A laboratory hotplate needs its working surface: the face that beakers up to 105 mm across and baths up to 20 kg stand on, at up to 340 °C. Taking the top face as zero, an aluminium heat spreader is cast against the underside and ends 4.2 mm down at its edge. Below it sits a pan, 132 mm across, whose lip starts 7.8 mm down, with a skirt 145 mm across beneath. Boiled-over liquid must fall on that skirt and not into the pan. Stirring magnets 15 mm down act through the surface, which is wiped with water and ethanol. Volume is 15,000 a year.

The surface must resist scratches, ethanol and 340 °C and let a magnetic field through, which leads to stainless steel 304. It conducts heat poorly, so it is only a skin, 0.8 mm thick; the aluminium behind it spreads the heat and carries the load. Aluminium shrinks more than steel as it cools and would come loose in a plain cup, so the inside is aluminised before the spreader is cast, and the melt alloys with it.

A shallow cup, blanked and drawn in one stroke, gives face and rim together. At 135 mm across, its edge stands outside the 132 mm pan and well inside the 145 mm skirt, so drips land where they should. The rim is 7 mm high: it hangs 2.8 mm below the spreader's edge, which makes liquid let go there, and stops 0.8 mm above the level of the pan's lip.

The outer edge radius is 4 mm, five thicknesses, which draws easily and still leaves 127 mm flat for a 105 mm beaker. Polishing makes it easy to wipe.

The model, in build123d:

```python
"""Plate top, its top face at z = 86. Its rim hangs below the spreader and outside the pan, as a drip edge."""

from build123d import *

PLATE_D = 135
PLATE_Z = 86
PLATE_EDGE_R = 4
PLATE_H = 7
SKIN = 0.8
HANGING = (Align.CENTER, Align.CENTER, Align.MAX)


def plate_form(inset=0, drop=0):
    """The outside of the plate, or of what lies inset within it."""
    with BuildPart() as part:
        with Locations((0, 0, PLATE_Z - inset)):
            Cylinder(PLATE_D / 2 - inset, PLATE_H - inset + drop, align=HANGING)
        fillet(part.edges().sort_by(Axis.Z)[-1], PLATE_EDGE_R - inset)
    return part.part


with BuildPart() as top:
    add(plate_form())
    add(plate_form(SKIN), mode=Mode.SUBTRACT)

result = top.part
```
